The body of a shielded RJ45 jack; 2,000,000 a year, 0–70 C. x back from the front, y from the middle, z to the main board at 13.6 (mm).

Plug to IEC 60603-7, 30 N push, 50 N pull: opening 11.91×6.83 from z 2.8; keyway 6.3 wide to z 11.4, 4.06 to 12.6; latch to stop faces 5.77–6.02, nose 2.34 beyond.

Main board holes: 3.25, x 10.8, y ±5.715.

Shield's inside: x 0.2–21.1, y ±7.8, z 0.2–13.3; fingers to x 4.7, y 6.8, z 5.1–7.3; folded tabs x 8.9–12.9, beyond y 6.6, z 12.87, with notches of radius 1.3 about x 10.8, y ±6.2 to clear the posts.

From behind: floor block ±4.9, z 0.75–2.8, ledges ±6.07 above z 1.8; eight springs 0.49 wide, pitch 1.02, tops at x 10.3, z 5.57, rising 28°, their hairpins 0.65 wide but below z 2.95; coil module x 11.4–20.95, ±6.8, z 2.8–12.2, with teeth up to z 13.3 that fill the board face's opening round its pins, 0.4 hooks at x 16.4–18, z 7.2–8.7, 0.45 pins every 1.27 from y −4.445, alternately at x 17.15 and 19.69.

Nearly everything enters from the front or the rear, so this is an injection moulding in PA6 V0, parted at the board face, with a slide at each end and two small ones for the hook windows.

The catch shoulders stand at x 1.7. Steps at 8.3 stop a short-nosed plug and the partition at 10.3 a long-nosed one, which leaves 0.24 to 0.83 of end play. The 50 N pull shears the shoulders at about 7 MPa.

The partition's lower half is a comb: 0.57 slots whose roofs slope with the springs and hold them down. Its 0.45 ribs are thin to fill and need proving.

The pins arrive standing up, so the board face is open behind each of them, and tongues fill the rest. The block's channel is stepped, so that its ledges are held down.

Two posts, 3.3 over four lobes, crush in the board's holes. Ribs of 0.3 set the jack's height, and 0.45 recesses take the shield's tabs.

The part in CadQuery (millimetres):

```python
"""Housing."""

import cadquery as cq
from math import atan2, cos, radians, sin, tan

LENGTH, WIDTH, FACE = 21.3, 16, 13.3  # over the shield; FACE is the height of the board face
DRAFT = 0.5
PLAY = 0.05
FIT = 0.13  # room between two mouldings
MOUTH_W, MOUTH_H, LATCH_W, LEVER_W, CONTACT_PITCH, PLUG_DRAFT = 11.91, 6.83, 6.3, 4.06, 1.02, 0.25
FLOOR, CATCH_Z, KEYWAY_Z = 2.8, 11.4, 12.6
ROOF = FLOOR + MOUTH_H
LEAD_IN, KEY_LEAD_IN = 0.5, 0.25
CATCH_X, STOP_X, STOP_Z = 1.7, 8.3, ROOF - 0.9  # the plug's 5.77 to 6.02 from latch shoulders to stop faces, and the latch's swing, lie between catch and stops
COMB_X, COMB_Z = 10.3, 3.1  # the plug's nose reaches 2.34 past its stop faces; the contacts' hairpins go in under the comb
LIP_X, SLOT_W = 1.7, 0.57
FLARE = (0.2, 0.1)  # lead-in at the rear of the comb
CONTACT_YS = [(i - 3.5) * CONTACT_PITCH for i in range(8)]
POST_X = 10.8
POST_Y = 11.43 / 2
PIN = 0.45
PIN_PITCH = 2.54
PIN_ROWS = (POST_X + 6.35, POST_X + 6.35 + PIN_PITCH)
PIN_HOLES = [(PIN_ROWS[(i + 1) % 2], (i - 4.5) * PIN_PITCH / 2) for i in range(10)]
POST_D, POST_TOP, POST_TIP, FLUTE_R, FLUTE_AT = 3.3, 16.75, (0.15, 0.4), 1.45, 2.4  # the lobes crush in their holes and hold the jack for soldering
RIB_X, RIB_W, RIB_H, RIB_DRAFT = (4.7, 14.9), 0.7, 0.3, 10
SHEET = 0.2
RELIEF = 0.2
SIDE = WIDTH / 2
FINGER_Z = 6.2
CLINCH_X = (8.9, 12.9)
BODY_Y, WAIST_X, WAIST_Y, EDGE = SIDE - SHEET - FIT / 2, (16.4, 16.7), 7.55, 0.15
BODY_END = LENGTH - SHEET - 0.15  # the shield's rear wall can be pressed past its latch
RECESS_X, RECESS_Y, RECESS_D, WITNESS = (CLINCH_X[0] - RELIEF, CLINCH_X[1] + RELIEF), 6.45, 0.45, 0.06
GROOVE_Y, GROOVE_W, GROOVE_L = 6.9, 3.2, 6
TOOTH_X, TOOTH_W, LAST_TOOTH_W = [x - PIN / 2 - FIT for x in PIN_ROWS], 1.2, 0.75
BAY_X, BAY_Y, BAY_Z, WALL, INSIDE_R = 11.4, 6.8, 12.3, 1, 0.3  # rear chamber
BED, GUIDE_Z, CHANNEL_Y = 0.75, 1.25, 6.2  # channel of the contact block
CONTACT_T = 0.35
CONTACT_R = 0.7
NOSE_X = 2.7
NOSE_SLOPE = 10
KINK_X, SLOPE = 6, 28  # the arm clears the plug's body, and meets its blade at the standard's 13 to 24 degrees
BASE_SLOPE = 9
HAIRPIN_X, HAIRPIN_Z = NOSE_X + CONTACT_R + CONTACT_T, BED + CONTACT_R + CONTACT_T
BLOCK_Y = 4.9
RIM_Z = 7.2
RAIL_H = 1.5
HOOK_X = (16.4, 17.7, 18)


def rise(start, x, angle):
    """The point at x on a line that leaves the start at this angle."""
    return x, start[1] + (x - start[0]) * tan(radians(angle))


APEX = rise((HAIRPIN_X, HAIRPIN_Z), HAIRPIN_X - (CONTACT_R + CONTACT_T / 2) / sin(radians(NOSE_SLOPE - BASE_SLOPE) / 2)
            * cos(radians(NOSE_SLOPE + BASE_SLOPE) / 2), (NOSE_SLOPE + BASE_SLOPE) / 2)  # where base and arm would meet
KINK = rise(APEX, KINK_X, NOSE_SLOPE)


def contact_top(x):
    """Height of a contact's upper face."""
    return rise(KINK, x, SLOPE)[1] + CONTACT_T / 2 / cos(radians(SLOPE))


def span(x, a, b, length, draft=0):
    """A block along x, on a rectangle from one (y, z) corner to the other; it widens by the draft."""
    width, height = abs(b[0] - a[0]), abs(b[1] - a[1])
    spread = 2 * abs(length) * tan(radians(draft))
    return (
        cq.Workplane("YZ", origin=(x, (a[0] + b[0]) / 2, (a[1] + b[1]) / 2))
        .rect(width, height)
        .workplane(offset=length)
        .rect(width + spread, height + spread)
        .loft(ruled=True)
    )


def teeth():
    """The toothed opening round the pins."""
    opening = cq.Workplane("XY", origin=(TOOTH_X[0], 0, BAY_Z)).box(
        LENGTH - TOOTH_X[0], 2 * BAY_Y, FACE - BAY_Z, centered=(False, True, False))
    for k, (_, y) in enumerate(PIN_HOLES[::2]):
        tooth = cq.Workplane("XY", origin=(TOOTH_X[1] - 2 * PIN_PITCH, y, BAY_Z)).box(
            2 * PIN_PITCH, TOOTH_W if k else LAST_TOOTH_W, FACE - BAY_Z, centered=(False, True, False))
        opening = opening.cut(tooth)
    return opening


def locating_post():
    radius, height = POST_D / 2, POST_TOP - FACE + RECESS_D
    lean = height * tan(radians(DRAFT))
    post = (
        cq.Workplane("XZ")
        .polyline([(0, 0), (radius, 0), (radius - lean, height - POST_TIP[1]), (radius - lean - POST_TIP[0], height), (0, height)])
        .close()
        .revolve(360, (0, 0, 0), (0, 1, 0))
    )
    flute = cq.Solid.makeCone(FLUTE_R, FLUTE_R + lean, height)
    flutes = cq.Workplane("XY").polarArray(FLUTE_AT, 45, 360, 4).eachpoint(lambda loc: flute.moved(loc))
    return post.cut(flutes)


def plug_chamber():
    """The room for the plug and the shield's fingers."""
    mouth = (-MOUTH_W / 2, FLOOR), (MOUTH_W / 2, ROOF)
    room = span(CATCH_X, *mouth, -CATCH_X, PLUG_DRAFT).union(span(CATCH_X, *mouth, COMB_X - CATCH_X, -PLUG_DRAFT))
    for side in (-1, 1):  # the plug's nose passes between the two stops
        room = room.cut(span(STOP_X, (side * (LATCH_W / 2 + FIT), STOP_Z), (side * SIDE, FACE), COMB_X, PLUG_DRAFT))
    room = room.union(span(CATCH_X, (-LATCH_W / 2, STOP_Z), (LATCH_W / 2, CATCH_Z), -CATCH_X))
    room = room.union(span(CATCH_X, (-LEVER_W / 2, STOP_Z), (LEVER_W / 2, KEYWAY_Z), -CATCH_X))
    for width, high, lead, lift in ((MOUTH_W, ROOF, LEAD_IN, 0), (LATCH_W, CATCH_Z, KEY_LEAD_IN, 0), (LEVER_W, KEYWAY_Z, KEY_LEAD_IN, KEY_LEAD_IN)):
        room = room.union(
            cq.Workplane("YZ", origin=(SHEET + lead, 0, (FLOOR + high) / 2))
            .rect(width, high - FLOOR)
            .workplane(offset=-lead)
            .center(0, (lift - lead) / 2)
            .rect(width + 2 * lead, high + lift - FLOOR + lead)
            .loft(ruled=True)
        )
    return room.union(span(GROOVE_L, (-GROOVE_Y, FINGER_Z - GROOVE_W / 2), (GROOVE_Y, FINGER_Z + GROOVE_W / 2), -GROOVE_L, DRAFT))


def rear_chamber():
    """All that is cored from behind: bay, comb slots, latch pocket, block channel and two corings"""
    room = span(BAY_X, (-BAY_Y, FLOOR), (BAY_Y, BAY_Z), LENGTH - BAY_X, DRAFT)
    room = room.union(span(COMB_X, (-BLOCK_Y, FLOOR), (BLOCK_Y, COMB_Z), BAY_X - COMB_X, DRAFT))

    # the contacts bear on the sloping roofs of the slots
    slot = (
        cq.Workplane("XZ")
        .polyline([(COMB_X, FLOOR), (BAY_X, FLOOR), (BAY_X, contact_top(BAY_X)), (COMB_X, contact_top(COMB_X))])
        .close()
        .extrude(SLOT_W / 2, both=True)
    )
    flare = (
        cq.Workplane("XY", origin=(BAY_X, 0, FLOOR))
        .polyline([(-FLARE[0], -SLOT_W / 2), (0, -SLOT_W / 2 - FLARE[1]), (0, SLOT_W / 2 + FLARE[1]), (-FLARE[0], SLOT_W / 2)])
        .close()
        .extrude(contact_top(COMB_X) - FLOOR)
    )
    slot = slot.union(flare)
    for y in CONTACT_YS:
        room = room.union(slot.translate((0, y, 0)))

    room = room.union(span(CATCH_X, (-LATCH_W / 2, ROOF - PLAY), (LATCH_W / 2, KEYWAY_Z), LENGTH, DRAFT))
    channel = span(LIP_X, (-CHANNEL_Y, GUIDE_Z), (CHANNEL_Y, FLOOR + PLAY), LENGTH, PLUG_DRAFT).union(
        span(LIP_X, (-BLOCK_Y - PLAY, BED), (BLOCK_Y + PLAY, FLOOR), LENGTH, PLUG_DRAFT))
    room = room.union(channel)

    inner, low, high = LATCH_W / 2 + WALL, ROOF + WALL, BAY_Z - RECESS_D
    spread = BAY_X * tan(radians(DRAFT))
    front = cq.Sketch().rect(CHANNEL_Y - inner, high - low).vertices().fillet(INSIDE_R).reset()
    rear = (
        cq.Sketch()
        .rect(CHANNEL_Y - inner + 2 * spread, high - low + 2 * spread)
        .vertices()
        .fillet(INSIDE_R + spread)
        .reset()
    )
    for side in (-1, 1):
        room = room.union(
            cq.Workplane("YZ", origin=(SHEET + WALL, side * (inner + CHANNEL_Y) / 2, (low + high) / 2))
            .placeSketch(front, rear.moved(cq.Location(cq.Vector(0, 0, BAY_X))))
            .loft()
        )
    return room


def hook_window():
    """The opening in a side wall for a hook of the coil box"""
    return cq.Workplane("XY", origin=(HOOK_X[0] - RELIEF, BAY_Y, RIM_Z - RELIEF)).box(
        HOOK_X[2] + FIT - HOOK_X[0] + RELIEF, WIDTH, RAIL_H + 2 * RELIEF, centered=False)


def outline(inset):
    """The body's outline, moved in by this much on every side."""
    shift = inset * tan(atan2(BODY_Y - WAIST_Y, WAIST_X[1] - WAIST_X[0]) / 2)
    half = [
        (SHEET + inset, BODY_Y - inset),
        (WAIST_X[0] - shift, BODY_Y - inset),
        (WAIST_X[1] - shift, WAIST_Y - inset),
        (BODY_END - inset, WAIST_Y - inset),
    ]
    return [(x, -y) for x, y in half] + half[::-1]


housing = (
    cq.Workplane("XY", origin=(0, 0, FACE))
    .polyline(outline(0))
    .close()
    .workplane(offset=SHEET - FACE)
    .polyline(outline((FACE - SHEET) * tan(radians(DRAFT))))
    .close()
    .loft(ruled=True)
    .faces("<X or <Z")
    .edges()
    .chamfer(EDGE)
)
housing = housing.cut(plug_chamber()).cut(rear_chamber()).cut(hook_window()).cut(hook_window().mirror("XZ"))

# Board face: toothed opening, recesses for the clinched tabs, standoffs and posts
housing = housing.cut(teeth())
for side in (-1, 1):
    housing = housing.cut(
        cq.Workplane("XY", origin=(sum(RECESS_X) / 2, side * (RECESS_Y + SIDE) / 2, FACE))
        .rect(RECESS_X[1] - RECESS_X[0], SIDE - RECESS_Y)
        .extrude(-RECESS_D)
    )
for y in (-POST_Y, POST_Y):
    housing = housing.union(
        cq.Workplane("XY", origin=(sum(RIB_X) / 2, y, FACE))
        .rect(RIB_X[1] - RIB_X[0], RIB_W)
        .extrude(RIB_H, taper=RIB_DRAFT)
    )
# fine raised line between the posts
housing = housing.union(cq.Workplane("XY", origin=(POST_X, 0, FACE)).box(WITNESS, 2 * POST_Y, WITNESS))
for y in (-POST_Y, POST_Y):
    housing = housing.union(locating_post().translate((POST_X, y, FACE - RECESS_D)))

result = housing
```
